Please design the leaf of a hinged service door in a gear shaper's enclosure. The wall is 2.5 mm sheet with an opening 725 mm wide and 890 mm high.

- Hinge: 700 mm long, upright. Its moving flap stands square to the wall, 20 mm outside the opening's edge, from 2.5 to 12 mm off the wall.
- Latch: a quarter-turn type with a 16 mm body. Its tongue reaches 36 mm from its centre and grips behind the wall, 14.5 mm under the leaf's outer face.
- Seal: a hollow rubber strip, 10 mm wide and 11 mm high, all round on the inside.
- Safety magnet: 20 mm square, on the inner face, centred 16 mm inside the opening's free edge and 115 mm above mid-height.

Cutting oil splashes the inside. The door opens 100° by hand. Yearly need: 24.

A shallow pan covers the opening and stiffens itself. I lap the wall by 20 mm all round, as the hinge already does on its side, which makes the leaf 765 x 930 mm.

The latch sets the depth: 14.5 mm less the 2.5 mm wall leaves 12 mm. Four flanges of that depth rest on the wall when the door is shut, and the hinge's flap has a flat flange to sit on. Inside, 9.5 mm remains, so the 11 mm seal is squeezed by 1.5 mm.

The latch hole is 16.2 mm, at mid-height and 45 mm from the free edge. From there the tongue reaches 11 mm behind the wall. The inner face stays plain for the magnet.

The sheet is 2.5 mm DC01, which bends cleanly to a 2.5 mm inside radius. It is laser cut and folded, with no tooling to pay for at 24 a year. Its corners are welded shut against oil, then it is painted.

CAD program (OpenSCAD, mm):

```openscad
// Front door.

$fn = 96;

SHEET = 2.5;
LATCH_HOLE = 16.2;
PAN = 12;
CORNER_GAP = 0.2;

width = 765;
height = 930;
latch = [720, 0];

bend = 2 * SHEET;  // outside radius of a bend, at an inside radius of SHEET


function arc(r, from, to, steps = $fn / 4) =
    [for (k = [0 : steps])
        let (angle = from + (to - from) * k / steps)
        [bend + r * cos(angle), PAN - bend + r * sin(angle)]];


// The section of a flange and its bend, running on into the face.
module fold() {
    polygon(concat(
        [[0, 0]],
        arc(bend, 180, 90),
        [[bend + SHEET, PAN], [bend + SHEET, PAN - SHEET]],
        arc(bend - SHEET, 90, 180),
        [[SHEET, 0]]
    ));
}


// A flange along y with its outside at x = 0. It closes its corners, over a relief at the bend.
module flange(run) {
    rotate([90, 0, 0])
        linear_extrude(run - SHEET, center = true)
            fold();
    length = run + 2 * (SHEET - CORNER_GAP);
    translate([0, -length / 2, 0])
        cube([SHEET, length, PAN - bend]);
}


// A blank with its face up and its four edges bent down.
module panel() {
    translate([bend, bend - height / 2, PAN - SHEET])
        cube([width - 2 * bend, height - 2 * bend, SHEET]);

    flange(height - 2 * bend);
    translate([width, 0, 0])
        rotate(180)
            flange(height - 2 * bend);
    for (side = [-1, 1])
        translate([width / 2, side * height / 2, 0])
            rotate(-90 * side)
                flange(width - 2 * bend);
}


// A hinged door: a shallow pan with the hole for its latch.
module leaf() {
    rotate([-90, 0, 0])
        difference() {
            panel();
            translate([latch[0], -latch[1], PAN])
                cylinder(d = LATCH_HOLE, h = 10, center = true);
        }
}


leaf();
```
